Inside the sleeve of a dispenser, a movable stop sets the dose: an M3 screw from outside pinches it against the sleeve's 2.8 mm wall with 120 N, through a 5 mm slot, and at each full lift it meets the underside of a fixed ring, 30.6 mm across, with up to 40 N. With the screw's axis and the wall's inner face as datum, contact is 6 mm above the axis; the ring and the 21.5 mm guard tube it sits on are centred 17.7 mm in and 3 mm to one side, a channel wall stands 4.5 mm to the other side, and a floor lies 11.5 mm below. The screw reaches 5.7 mm in, and the outer pointer has two lugs 7 mm apart, 1.8 mm deep in the slot, which the stop must key into; it is steamed at 121 °C, and 20,000 a year are wanted.

Everything hangs on the stop not slipping or tipping under 40 N. Clamped at 120 N, two faces with an assumed friction of 0.2 hold 48 N, to be tested. The ring pushes down up to 7.8 mm inside the wall, a moment of 312 N mm. The clamped plate, 8 mm wide, runs 10 mm below the screw, so the clamp resists with 120 x 10 = 1200 N mm.

A shelf 3.6 mm high reaches in under the ring and is hollowed to clear the guard by 0.6 mm. Where it leaves the plate, it bends at about 40 x 4.2 x 6 / (8 x 3.6²) = 10 MPa. Glass-filled polypropylene is stiff enough for that and bears steam.

A tongue 4.8 mm wide enters the slot, and small crush ribs take up its play between the pointer's lugs. Ribs that measure 7.0 mm over their crowns, just the gap between the lugs, only touch and don't crush, and moulding tolerances can leave play. So the ribs stand out 0.1 mm further at each end, 6.4 + 2 x 0.4 = 7.2 mm over their crowns, and the screw presses them in between the lugs.

The part is injection moulded. A 4 mm pocket takes a threaded insert from the inner end, so the screw pulls it against a shoulder and not out.

The part in build123d (millimetres):

```python
"""Stop segment. Bridges the slot from inside; its shelf meets the stop ring, and its tongue lies between the pointer's lugs."""

from build123d import *

DRAFT = 0.5
UP = (Align.CENTER, Align.CENTER, Align.MIN)
GUARD_D = 21.5
PANEL_Y = 20.5
PANEL_WALL = 2.8
SLOT_X = 3
SLOT_W = 5
SEGMENT_W, SEGMENT_H, SEGMENT_T, SEGMENT_DEPTH, SHELF_H, TONGUE_H = 8, 16, 3.6, 5.8, 6, 7
SCREW_D = 3
INSERT_D = 4
INSERT_L = 4

with BuildPart() as segment:
    with BuildSketch():
        with Locations((0, SHELF_H)):
            Rectangle(SEGMENT_W, SEGMENT_T, align=(Align.CENTER, Align.MAX))
    extrude(amount=-SEGMENT_DEPTH - 2, taper=DRAFT)
    with Locations(Location((-SLOT_X, 0, PANEL_WALL - PANEL_Y), (90, 0, 0))):
        Cylinder(GUARD_D / 2 + 0.6, 2 * SEGMENT_H, mode=Mode.SUBTRACT)
    with BuildSketch():
        with Locations((0, SHELF_H)):
            Rectangle(SEGMENT_W, SEGMENT_H, align=(Align.CENTER, Align.MAX))
    extrude(amount=-SEGMENT_T, taper=DRAFT)
    with BuildSketch():
        Circle(SEGMENT_W / 2 - 0.2)
    extrude(amount=-SEGMENT_DEPTH, taper=1)
    with BuildSketch():
        Rectangle(SLOT_W - 0.2, TONGUE_H - 0.6)
        with GridLocations(SLOT_W - 1.2, TONGUE_H - 0.6, 2, 2):
            Circle(0.4)  # crush ribs, which overlap the pointer's lugs by 0.1 at each end
    extrude(amount=PANEL_WALL - 0.5)
    Cylinder(SCREW_D / 2 + 0.2, 2 * SEGMENT_DEPTH, mode=Mode.SUBTRACT)
    with Locations((0, 0, -SEGMENT_DEPTH)):
        Cylinder(INSERT_D / 2, INSERT_L, align=UP, mode=Mode.SUBTRACT)

result = segment.part
```
